Where a flexible shaft enters its handpiece, a sleeve has to join three things. The shaft's casing is 8 mm across and stands still, while a 3.3 mm steel core turns inside it at 4,800 rpm. The handpiece, in glass-filled nylon, offers a bore 12.92 mm across and 12 mm deep. On the other end sits a coil of 1.4 mm wire with a 3.5 mm pitch, 9.8 mm inside, which keeps the casing from kinking. The casing must not turn or pull out: allow 0.18 N m and a tug of 50 N. The sleeve is in view and gets handled with sweaty hands. 20,000 a year, and nobody will ever take the joint apart.

Nothing needs to come apart, so all three joints are pressed or bonded, and the sleeve is a plain turned part in free-cutting steel. Plating protects it from sweat.

The body is 13 mm across and presses 0.08 mm oversize into the nylon bore. The casing goes 31 mm deep into an 8 mm bore and is glued there. The 0.18 N m is 45 N at the casing's surface, spread over about 780 mm², so the bond is hardly loaded; the 50 N tug adds about as much. A coned shoulder stops the casing. Beyond it the bore narrows to 4.5 mm, which leaves 0.6 mm round the turning core.

The last 8 mm is turned down to 10.1 mm. The coil's first two turns spring on to it with 0.3 mm of grip, helped by a chamfer, and the step behind stops them. About 1 mm of wall remains there over the casing.

CAD program (FreeCAD, mm):

```python
"""Handpiece ferrule."""

import FreeCAD as App
import Part
from FreeCAD import Vector

FERRULE_L = 56
CASING_D = 8

FERRULE_BORE, FERRULE_SEAT = 4.5, 25

# From the coil's seat back to the inner end.
ferrule_profile = [
    (4.6, FERRULE_L),
    (5.05, FERRULE_L - 0.45),
    (5.05, FERRULE_L - 8),
    (6.5, FERRULE_L - 8),
    (6.5, 0),
]

points = [
    (CASING_D / 2, FERRULE_L),
    *ferrule_profile,
    (FERRULE_BORE / 2, 0),
    (FERRULE_BORE / 2, FERRULE_SEAT - 1.05),
    (CASING_D / 2, FERRULE_SEAT),
    (CASING_D / 2, FERRULE_L),
]

section = Part.Face(Part.makePolygon([Vector(r, 0, z) for r, z in points]))
result = section.revolve(Vector(0, 0, 0), Vector(0, 0, 1), 360)

Part.show(result)
```
